The front panel of our robot has an arched cut-out at its foot, and we want a separate piece in it that reads as a smile.

Datum is the body's axis and the floor. The panel is upright, with its face at radius 210. The cut-out is bounded above by an arch 158 mm wide, its top at 456, with corners of radius 35. Underneath it is closed by the edge of the body cover, an ellipse with half axes of 131 across and 211 down, centred at 603. Inside, a plate 3 mm thick lies at 186 from the axis, with screws 4.2 × 13 pointing outward at 28 mm each side of the middle, 428 up. Expect knocks from shoes and luggage, and a steady push of 75 N. Yearly need: 2,000.

A flush joint would show every tenth of a millimetre of mismatch. So the face sits 1 mm back, at radius 209, with a gap of 1 mm all round, and the eye sees a clean shadow line. That makes the piece 152 wide, where arch and ellipse meet, and 62 high.

It is moulded in ABS, 3 mm thick and drawn outward. The curve is shallow, so nothing catches in the mould.

Two bosses run from the plate to the wall, about 18 mm long, and carry a 75 N push between them straight to the plate. They are 8.4 thick. Their 3.3 mm pilots are cored to within 0.7 mm of the wall, which keeps the plastic behind the pilots thin. But the ring around each pilot is 2.9 thick at its foot, where 60% of the wall, 1.8, is the usual limit. Sink marks would show on a smooth face, so the mould gives it a texture to hide them. The screws bite 10 mm into them, with several millimetres left under their tips. No screw shows from outside.

The two ends reach 48 mm past the bosses, and with nothing behind them they would be too weak. A push of 75 N at 15 mm from a tip acts 29 mm from the boss's edge: 2,175 N mm on a wall 56 high and 3 thick, or 26 MPa on average. Beside the boss, which holds only 9 of those 56 mm, it would be well above that, and ABS yields at about 40. The end would also give by more than 2 mm. So each end has a level rib behind it, 430 up and from 52 to 64 mm off the middle. It is 1.8 thick at the wall, within the limit for sink marks, and 1.5 at its tip. It stops 0.2 short of the plate, which reaches out to 69 there, so that the bosses seat first. Closing that gap takes less than a tenth of the push. The rib takes the rest to the plate, at about 4 MPa. The model below leaves out the face's texture.

The part in FreeCAD (millimetres):

```python
"""Smile piece. The mould gives its face a texture, which isn't drawn."""

import math
import FreeCAD as App
import Part
from FreeCAD import Vector

WALL = 3
SEAM = 0.5
SILL_Z = 603
PANEL_R = 210
PANEL = (131, 211)
SMILE_Z = 455
SMILE_W = 156
SMILE_CORNER = 34
BOSS_D = 8.4
PILOT_D = 3.3
STRAP_Y = -186
RIB = (12, 1.5)  # length, and thickness at the tip
RIB_X, RIB_Z, RIB_GAP = 58, 430, 0.2
SMILE_BOSSES = [Vector(x, STRAP_Y, 428) for x in (-28, 28)]


def pin(at, way, d, length, draft):
    """A round pin from a point; a positive draft widens it on its way."""
    return Part.makeCone(d / 2, d / 2 + length * math.tan(math.radians(draft)), length, at, way)


def bosses(points, way, inside, d=BOSS_D, bore=PILOT_D):
    """Screw bosses from their seats to the wall, cored down to it; inside(inset) is the body under the skin."""
    root, floor = inside(WALL / 2), inside(WALL + 0.7)
    return [pin(p, way, d, 60, 0.6).common(root).cut(pin(p, way, bore + 0.1, 60, -0.55).common(floor)) for p in points]


def half_ellipse(size, grown=0):
    """The ellipse that bounds the piece from below, extruded through the front, which faces -y."""
    centre = Vector(0, -60, SILL_Z)
    ellipse = Part.Ellipse(centre + Vector(0, 0, size[1] + grown), centre + Vector(size[0] + grown, 0, 0), centre)
    return Part.Face(Part.Wire(ellipse.toShape())).extrude(Vector(0, -200, 0))


def panel_body(inset):
    return Part.makeCylinder(PANEL_R - inset, SILL_Z - 360, Vector(0, 0, 360))


def smile_outline(grown):
    """All that lies under the arch of the smile."""
    w, top, r = SMILE_W / 2 + grown, SMILE_Z + grown, SMILE_CORNER + grown
    block = Part.makeBox(2 * w, 210, top - 370, Vector(-w, -260, 370))
    corners = [e for e in block.Edges
               if abs(e.CenterOfMass.z - top) < 1e-3 and abs(abs(e.CenterOfMass.x) - w) < 1e-3]
    return block.makeFillet(r, corners)


def smile_body(inset):
    return panel_body(inset + 1)


def end_rib(x):
    """A level rib from the wall to just short of the plate; it takes a push on one end."""
    start, end = RIB_GAP - STRAP_Y, PANEL_R
    outlines = []
    for y, grown in ((-start, 0), (-end, (end - start) * math.tan(math.radians(0.6)))):
        w, t = RIB[0] / 2 + grown, RIB[1] / 2 + grown
        outlines.append(Part.makePolygon([
            Vector(x - w, y, RIB_Z - t),
            Vector(x + w, y, RIB_Z - t),
            Vector(x + w, y, RIB_Z + t),
            Vector(x - w, y, RIB_Z + t),
            Vector(x - w, y, RIB_Z - t),
        ]))
    return Part.makeLoft(outlines, True, True).common(smile_body(WALL / 2))


smile = smile_body(0).cut(smile_body(WALL))
smile = smile.common(half_ellipse(PANEL, -2 * SEAM))
smile = smile.common(smile_outline(0))
smile = smile.multiFuse(bosses(SMILE_BOSSES, Vector(0, -1, 0), smile_body) + [end_rib(x) for x in (-RIB_X, RIB_X)])

result = smile.removeSplitter()
Part.show(result)
```
